Each pole of a 63 A circuit breaker has one handle lever. Radii are from its axle; angles run anticlockwise from its arm, seen from the link's side.
- Axle: tapers from 4.2 mm on the return spring's side to 4.0 mm on the link's, between walls 10 mm apart. Swing 82°; stops meet both flanks of the arm 6.6 mm out, 2.6 mm off its centre line.
- Link: a 1.5 mm wire leg enters 2.9 mm deep at radius 4.5, 66°, and carries 29 N.
- Return spring: its leg pushes at radius 6, 161°, on the opposite face, where 2.2 mm is free.
- Handle bar: snaps on, centred at radius 12.2. Its cavity is 4.4 mm high and 2.75 deep behind a 3.2 mm mouth; 16 mm of its length is available.
- A finger pushes with up to 40 N at radius 17.5, perhaps all on one lever.
- A 1 mm sealing wire at radius 5.9, 45°, must lock it off.
- It always fills the front opening, whose edges lie at radius 7.1.
- 10,000 operations; 2,000,000 a year.

A round drum, 13.6 mm across and 9.7 wide, fills the opening at every angle and runs between the walls with 0.15 a side. It is injection moulded in glass-filled, flame-retardant polyamide, parting across its middle.

The bore tapers with the axle, from 4.4 down, so the play stays about 0.2 along its length. The link's hole is 1.7. Pockets from both faces leave a 1.2 web, which avoids a thick lump that would sink as it cools. A 1.5 stud takes the spring's leg.

The arm narrows to a neck 3.1 thick. With 40 N at the grip, 7.5 beyond the neck's weakest section, the stress is 40 x 7.5 / 15.5 = 19 MPa, low for this material. Behind its shoulders the head, 4.3 high, steps in 0.6 a side to the neck, and the bar snaps behind these steps. A groove 1.4 wide across the drum lines up with the sealing wire only when the lever is off.

The part in OpenSCAD (millimetres):

```openscad
// Toggle.

$fn = 96;

DRAFT = 0.5;
RUN = 0.2;
AXLE_D = 4.2;

OFF = -45;
DRUM_R = 6.8;
DRUM_HALF = 4.85;
ARM = 12.2;
NECK = 1.55;
HEAD_R = 2.15;
HEAD_FLAT = 1.85;
HEAD_HALF = 8;
BARB = 0.8;
FLANK = [[5, 3.1], [10, NECK]];
CRANK_R = 4.5;
CRANK_A = 21;
LINK_D = 1.5;
TOGGLE_SPRING = [0.4, 3.5, 3, 55, [8.5, 228, 2], [6, 116, 1.5]];

EPS = 0.01;
SLICE = 0.002;

function polar(radius, angle) = radius * [cos(angle), sin(angle)];
function inset(height) = height * tan(DRAFT);

// Extrudes a convex section to +-HEAD_HALF, narrowing by the mould's draft.
module extrude_drafted() {
    hull() {
        linear_extrude(SLICE, center = true) children();
        for (side = [0, 1])
            mirror([0, 0, side])
                translate([0, 0, HEAD_HALF - SLICE])
                    linear_extrude(SLICE) offset(delta = -inset(HEAD_HALF)) children();
    }
}

// Round cutter that goes down from z = 0, narrowing by the draft.
module drafted_hole(diameter, depth) {
    translate([0, 0, -depth])
        cylinder(h = depth + EPS,
                 r1 = diameter / 2 - inset(depth),
                 r2 = diameter / 2 + inset(EPS));
}

module drafted_slot(x0, x1, width, depth) {
    hull()
        for (x = [x0, x1])
            translate([x, 0, 0]) drafted_hole(width, depth);
}

module drafted_arc_slot(radius, start, sweep_angle, width, depth) {
    top = width / 2 + inset(EPS);
    bottom = width / 2 - inset(depth);
    rotate([0, 0, start])
        rotate_extrude(angle = sweep_angle)
            polygon([[radius - bottom, -depth], [radius + bottom, -depth],
                     [radius + top, EPS], [radius - top, EPS]]);
    for (angle = [start, start + sweep_angle])
        rotate([0, 0, angle])
            translate([radius, 0, 0]) drafted_hole(width, depth);
}

module from_both_sides(half) {
    for (side = [0, 1])
        mirror([0, 0, side])
            translate([0, 0, half]) children();
}

// The flanks run on inside the arm, down to its end.
module flank_section() {
    root = FLANK[0];
    run = FLANK[1] - root;
    tip = root + run * (ARM - root.x) / run.x;
    polygon([root, tip, [tip.x, -tip.y], [root.x, -root.y]]);
}

module arm_section() {
    translate([FLANK[0].x, -NECK]) square([ARM - FLANK[0].x, 2 * NECK]);
}

module neck_section() {
    intersection() {
        circle(HEAD_R);
        translate([-3, -NECK]) square([3, 2 * NECK]);
    }
}

module barb_section() {
    intersection() {
        union() {
            circle(HEAD_R);
            translate([-BARB, -HEAD_R]) square([BARB, 2 * HEAD_R]);  // barbs for the tie bar
        }
        translate([-BARB, -3]) square([BARB + HEAD_FLAT, 6]);
    }
}

module drum_and_arm() {
    intersection() {
        union() {
            extrude_drafted() circle(DRUM_R);
            extrude_drafted() flank_section();
            extrude_drafted() arm_section();
        }
        cube([4 * ARM, 4 * ARM, 2 * DRUM_HALF], center = true);
    }
}

module head() {
    translate([ARM, 0, 0]) {
        extrude_drafted() neck_section();
        extrude_drafted() barb_section();
    }
}

module toggle() {
    difference() {
        union() {
            drum_and_arm();
            head();
        }

        // groove for the sealing wire
        from_both_sides(DRUM_HALF)
            rotate([0, 0, -OFF])
                drafted_slot(DRUM_R - (2.9 - 1.4) / 2, DRUM_R + (2.9 - 1.4) / 2,
                             1.4 + 2 * inset(DRUM_HALF), DRUM_HALF + EPS);

        // cored from both sides
        from_both_sides(DRUM_HALF) {
            drafted_arc_slot(4.3, 110, 265, 2, DRUM_HALF - 0.6);
            drafted_slot(4.4, 6, 2, DRUM_HALF - 0.6);
        }

        translate(polar(CRANK_R, CRANK_A - OFF))
            cylinder(h = 2 * HEAD_HALF, d = LINK_D + RUN, center = true);

        // the bore tapers as its axle does
        mirror([0, 0, 1])
            translate([0, 0, DRUM_HALF])
                drafted_hole(AXLE_D + RUN, 2 * DRUM_HALF + EPS);

        from_both_sides(HEAD_HALF)
            translate([ARM, 0, 0]) drafted_hole(2, HEAD_HALF + EPS);
    }

    // spring stud
    stud = TOGGLE_SPRING[5];
    translate(concat(polar(stud[0], stud[1] - OFF), [-DRUM_HALF - 1.6]))
        cylinder(h = 1.6 + EPS, d = stud[2]);
}

toggle();
```
